Carries a robot's first arm on its shoulder reducer. 400 a year.

Heights from the reducer's output face, upward:
- Reducer: recess Ø106, 4.5 deep; sixteen M6 threads beneath, on Ø122, first at 0°; O-ring of 109 bore in the face.
- Arm: underside at +12, bored Ø56. Eight M8 screws come down on Ø90, first at 22.5°, reach 8.4 below the underside and are tightened to 25 N·m. An 8 mm dowel, 10 proud, 45 from the axis, sets the angle.
- Hollow motor shaft: seal track Ø33.95 from −2 to +4, tip at +7.2; ring nut Ø46 below −2. Lip seal 34 × 41 × 4.
- Cable tube through the middle: bore 26, end Ø27.76, upper end at +14, to be held here.
- Free room: Ø158.
- Loads: 460 N·m of torque, 890 N·m of tilt.
- Grease lies below and must stay there.

One turned disc has to centre the arm, pass the torque and close the grease room. It is Ø140 and 12 mm thick, with a pilot of Ø105.98 × 4 below and a spigot of Ø55.95 × 4 above.

Grease lies behind the M8 threads, so they must be blind: 10.3 mm of thread in a 12.2 mm hole, where the part is 16 thick. That is short for aluminium, so the hub is C45 steel, plated. At 25 N·m each screw clamps with about 25 / (0.2 × 0.008) = 15.6 kN. Friction then holds 8 × 15,600 × 0.15 × 0.045 = 840 N·m against 460. Tilt adds about 4 × 890 / (8 × 0.09) = 4.9 kN to the worst screw, so the joint stays closed.

Sixteen counterbored holes sink the M6 heads under the arm. The dowel's hole is reamed tight, halfway between two M8 screws. In the middle, stepped bores take the lip seal at Ø41 and the tube at Ø27.8, with a shoulder of bore 26 above its end.

The part in CadQuery (millimetres):

```python
"""J1 hub. z runs up from the motor's flange, so the reducer's output face lies at z = 61.5."""

import math
import cadquery as cq

CLEAR = {6: 6.6}
TAP_DRILL = {8: 6.8}
COUNTERBORE = {6: 11}
LEAD_IN = 0.5
PILOT_PLAY = 0.05
CLOSE_PLAY = 0.01  # half the play of the hub's pilot in the reducer's recess
DOWEL, DOWEL_DEPTH = (8, 20), 10.5  # clocks the links' joints: diameter and length; depth of a blind hole
DOWEL_TIGHT = -0.01


def tan(angle):
    return math.tan(math.radians(angle))


J1 = dict(cup=102, ring=27.5, teeth=24, gap=10, screw=6, inner_pcd=122, hub=140, arm_pcd=90)
INNER_SCREWS = (16, 0)
ARM_SCREWS = (8, 22.5)
SPLINE_FACE = J1["gap"] + J1["ring"] + J1["teeth"]  # the same on both joints, so that they share shaft and sleeve
SPLINE_RECESS = (4, 4.5)  # the plain centring bore beyond the circular spline's teeth: how much wider than the cup, depth
HUB_HEIGHT, HUB_SPIGOT, HUB_PILOT, HUB_SEAL = 12, (56, 4), 4, (34, 41, 4)
HUB_FACE = SPLINE_FACE + HUB_HEIGHT
HUB_TAP = (10.3, 12.2)  # thread and flat-bottomed hole for the arm's screws: blind, since the grease lies behind them
SEAL_LEAD = 25  # degrees, on each end that a seal's lip passes; the cone ends inside the free lip
HUB_TRACK, HUB_TRACK_END = 6, 31  # of the hub's seal, on the shaft's tip: its length, and the diameter at which its lead-in ends (DIN 3760)
CAM_Z = 35.5
CAM_LENGTH = 16
RETAINER = (46, 8)
SLEEVE = (28, 26)
SLEEVE_FIT = (27.8, 6.5)
SLEEVE_Z = (-143, 75.5)


def broken(profile):
    """A turned outline of (diameter, z) or (diameter, z, chamfer) as plain (radius, z) corners."""
    corners, out = [cq.Vector(p[0] / 2, p[1]) for p in profile], []
    for k, p in enumerate(profile):
        here, sides = corners[k], (corners[k - 1], corners[(k + 1) % len(corners)])
        out += [here + (other - here).normalized() * p[2] for other in sides] if len(p) > 2 else [here]
    return [(round(p.x, 4), round(p.y, 4)) for p in out]


def seal_lead(track, end):
    """The length of the cone that leads a seal's lip onto its track."""
    return round((track - end) / 2 / tan(SEAL_LEAD), 1)


RETAINER_Z = CAM_Z + CAM_LENGTH
RETAINER_TOP = RETAINER_Z + RETAINER[1]
SHAFT_TIP = RETAINER_TOP + HUB_TRACK + seal_lead(HUB_SEAL[0], HUB_TRACK_END)
HUB_SEAL_FLOOR = RETAINER_TOP + 1.5 + HUB_SEAL[2]


def hub_outline(joint):
    pilot, low, top = joint["cup"] + SPLINE_RECESS[0] - 2 * CLOSE_PLAY, SPLINE_FACE - HUB_PILOT, HUB_FACE + HUB_SPIGOT[1]
    room, mouth = SHAFT_TIP + 1, RETAINER_TOP + 1
    return [(RETAINER[0] + 2, low, LEAD_IN), (pilot, low, LEAD_IN), (pilot, SPLINE_FACE), (joint["hub"], SPLINE_FACE, 0.5), (joint["hub"], HUB_FACE, 0.5),
            (HUB_SPIGOT[0] - PILOT_PLAY, HUB_FACE), (HUB_SPIGOT[0] - PILOT_PLAY, top, LEAD_IN), (SLEEVE[1], top, 1.5), (SLEEVE[1], SLEEVE_Z[1]),
            (SLEEVE_FIT[0], SLEEVE_Z[1]), (SLEEVE_FIT[0], room, LEAD_IN), (HUB_SEAL[0] + 2, room), (HUB_SEAL[0] + 2, HUB_SEAL_FLOOR), (HUB_SEAL[1], HUB_SEAL_FLOOR),
            (HUB_SEAL[1], mouth, LEAD_IN), (RETAINER[0] + 2, mouth)]


def hub(joint):
    """Carries arm 1 on the reducer's circular spline."""
    face = cq.Workplane("XY", origin=(0, 0, HUB_FACE))
    screw = joint["screw"]
    dowel = DOWEL[0] + DOWEL_TIGHT
    return (
        cq.Workplane("XZ")
        .polyline(broken(hub_outline(joint)))
        .close()
        .revolve(360, (0, 0), (0, 1))
        # screws into the circular spline
        .copyWorkplane(face)
        .polarArray(joint["inner_pcd"] / 2, INNER_SCREWS[1], 360, INNER_SCREWS[0])
        .cboreHole(CLEAR[screw], COUNTERBORE[screw], screw + 0.5)
        # threads for the arm's screws, over their tapping drill
        .copyWorkplane(face)
        .polarArray(joint["arm_pcd"] / 2, ARM_SCREWS[1], 360, ARM_SCREWS[0])
        .cboreHole(TAP_DRILL[8], 8, *HUB_TAP)
        # blind dowel hole, midway between two of the arm's screws: its drill goes a little deeper
        .copyWorkplane(face)
        .pushPoints([(-joint["arm_pcd"] / 2, 0)])
        .cboreHole(round(dowel - 0.2, 1), dowel, DOWEL_DEPTH, DOWEL_DEPTH + 1)
    )


result = hub(J1)
```
